One press on this piece starts or stops a robot vacuum, wherever on its face the finger lands. With the deck's top as zero, it sits in a rounded opening that is 33 x 25 below its bevelled edge and 32.5 x 24.5 at its lower lip, whose underside is at -2.7. Below, on a circuit board with its top at -5.4 and 1.2 thick, stands a switch, 5.2 square and 7 across its terminals: stem top at -3.9, 0.25 travel, 3.4 N, with a stop of its own. A lamp on the board should glow through. The board has two 3 mm holes, 10.5 to either side of the centre, free for locating; pulleys turn from -7.6 downward. The deck goes on afterwards, so the piece must stay in place on the board until then. Volume is 100,000 a year.

It must click from any spot, so it rests on the switch's stem and is free to rock. White ABS, moulded, lets the lamp shine through a face 1.6 thick.

The face is 32 x 24. A flange 1.7 wider all round lies 0.4 below the lip and keeps the button in. Pressed at one edge, the far edge rises 0.4 to the lip while the middle sinks 0.25, so the pressed edge goes down 0.25 x 2 + 0.4 = 0.9. Flange and ribs stand 1.2 above the board, so the switch always clicks first and its own stop takes the finger.

A 2.4 mm post meets the stem, and two ribs beside it stiffen the face. Two 1.9 mm pegs reach 0.9 into the 3 mm holes. They hold the button during assembly with room to tilt, and stay clear of the pulleys.

The part in OpenSCAD (millimetres):

```openscad
// Button. The deck's top, the brief's zero, lies at z = 62; the button's middle is x = y = 0.

$fn = 96;

DRAFT = 0.6;  // degrees, on the button's outer sides and its pegs
THIN = 1.6;  // thickness of the face
HEIGHT = 62;
BUTTON_W = 32;
BUTTON_L = 24;
BUTTON_R = 9;
COLLAR_Z = 59.3;
BUTTON_FLOAT = 0.4;
BUTTON_FOOT = COLLAR_Z - BUTTON_FLOAT - 1.1;  // underside of flange and ribs: pressed at an edge, it rocks and clicks before they meet the board
BUTTON_RIB_X = 4.9;  // two ribs stiffen it beside the switch
BUTTON_PEGS = [[-10.5, 0], [10.5, 0]];  // they keep it on the board until the top is on
BUTTON_PEG_D = 1.9;
BUTTON_PEG_DEPTH = 0.9;  // in their holes; pressed, they stay clear of the pulleys below
KEY_BOARD_T = 1.2;
KEY_BOARD_Z = 55.4;
SWITCH_H = 1.5;

EDGE_R = 0.5;  // fillet around the face
EPS = 0.01;

flange = COLLAR_Z - BUTTON_FLOAT;
board = KEY_BOARD_Z + KEY_BOARD_T;
ceiling = HEIGHT - THIN;

module button_plan(grow = 0) {
    offset(r = BUTTON_R + grow)
        square([BUTTON_W - 2 * BUTTON_R, BUTTON_L - 2 * BUTTON_R], center = true);
}

// One corner of the body, a drafted post with a rounded top edge.
module corner() {
    h = HEIGHT - flange;
    arc_x = BUTTON_R - (h - EDGE_R) * tan(DRAFT) - EDGE_R / cos(DRAFT);
    steps = 16;
    rotate_extrude()
        polygon(concat(
            [[0, -EPS], [BUTTON_R, -EPS], [BUTTON_R, 0]],
            [for (i = [0:steps])
                let (a = DRAFT + (90 - DRAFT) * i / steps)
                [arc_x + EDGE_R * cos(a), h - EDGE_R + EDGE_R * sin(a)]],
            [[0, h]]
        ));
}

module body() {
    hull()
        for (x = [-1, 1], y = [-1, 1])
            translate([x * (BUTTON_W / 2 - BUTTON_R), y * (BUTTON_L / 2 - BUTTON_R), flange])
                corner();
}

module shell() {
    difference() {
        union() {
            body();
            translate([0, 0, BUTTON_FOOT])
                linear_extrude(flange - BUTTON_FOOT)
                    button_plan(1.7);
        }
        translate([0, 0, BUTTON_FOOT - EPS])
            linear_extrude(ceiling - BUTTON_FOOT + EPS)
                button_plan(-1.4);
    }
}

module switch_post() {
    z = board + SWITCH_H;
    translate([0, 0, z])
        cylinder(d = 2.4, h = ceiling - z + EPS);
}

module ribs() {
    for (x = [-BUTTON_RIB_X, BUTTON_RIB_X])
        translate([x, 0, BUTTON_FOOT])
            linear_extrude(ceiling - BUTTON_FOOT + EPS)
                square([1.2, BUTTON_L - 1.4], center = true);
}

module pegs() {
    z = board - BUTTON_PEG_DEPTH;
    h = ceiling - z;
    for (p = BUTTON_PEGS)
        translate([p[0], p[1], z])
            cylinder(
                r1 = BUTTON_PEG_D / 2 - h * tan(DRAFT),
                r2 = BUTTON_PEG_D / 2 + EPS * tan(DRAFT),
                h = h + EPS
            );
}

union() {
    shell();
    switch_post();
    ribs();
    pegs();
}
```
